- Stiff base under the foam and leather of a hoverbike's saddle.
- Datum: the middle of the round seat; x aft, y to the side.
- It rests on two parallel rails, 30 mm wide, centred at y = ±75.
- Four M5 bolts come up through the rails at x = -90 and x = 20, y = ±75. Nothing can be held from above once the foam is on.
- The rider leans forward: his 80 kg may act 215 mm ahead of the datum, at up to three times his weight.
- His thighs pass either side of the front part.
- Battery cases stand at y = ±151 from x = 72 aft.
- Five a year; indoor use.

Two rails already carry the saddle lengthwise, so the base only has to span the 120 mm between them. A flat plate does that, cut by laser from 3 mm 5052-H32.

The worst case is the leaning rider: 2,355 N on about 170 x 170 mm is 0.081 MPa. Across 120 mm that gives 147 N mm per mm of width, and 98 MPa, about half of the sheet's yield.

The outline is a 138 mm radius for the hips, nearly 30 mm clear of the battery cases' corners, and an 85 mm radius nose centred 260 mm ahead. Hollow sides of 420 mm radius join them and leave room for the thighs. The half-width stays above 84 mm until the nose rounds off, so the plate bears on both rails.

Four 6.4 mm holes take self-clinching M5 nuts. They can't turn or fall out under the glued foam.

CAD program (build123d, mm):

```python
"""Saddle pan."""

from math import sqrt
from build123d import *

SIDES = (-1, 1)
THICK = 3
CLINCH_HOLE = {4: 5.4, 5: 6.4}
SEAT_RAIL_Y = 75
SADDLE_X, SADDLE_R, SADDLE_NOSE, SADDLE_NOSE_R, SADDLE_WAIST_R = -245, 138, 260, 85, 420
SEAT_BOLT_X = (-335, -225)
SEAT_BOLTS = [(x - SADDLE_X, s * SEAT_RAIL_Y) for x in SEAT_BOLT_X for s in SIDES]


def saddle_outline(grow=0, z=0):
    """The sketch of a round seat and a nose that lies on both seat rails, blended by a hollow waist for the thighs."""
    seat, nose = SADDLE_R + SADDLE_WAIST_R, SADDLE_NOSE_R + SADDLE_WAIST_R
    along = (seat**2 - nose**2 + SADDLE_NOSE**2) / (2 * SADDLE_NOSE)
    tip = Vector(-SADDLE_NOSE, 0)
    with BuildSketch(Plane.XY.offset(z)) as outline:
        with BuildLine():
            waists = [Vector(-along, s * sqrt(seat**2 - along**2)) for s in SIDES]
            hips = [w.normalized() * (SADDLE_R + grow) for w in waists]
            knees = [tip + (w - tip).normalized() * (SADDLE_NOSE_R + grow) for w in waists]
            ThreePointArc(hips[0], (SADDLE_R + grow, 0), hips[1])
            ThreePointArc(knees[0], tip - Vector(SADDLE_NOSE_R + grow, 0), knees[1])
            for s, hip, knee in zip(SIDES, hips, knees):
                RadiusArc(hip, knee, -s * (grow - SADDLE_WAIST_R))
        make_face()
    return outline.sketch


with BuildPart() as pan:
    extrude(saddle_outline(), THICK, dir=(0, 0, 1))
    with Locations(*SEAT_BOLTS):
        Hole(CLINCH_HOLE[5] / 2)

result = pan.part
```
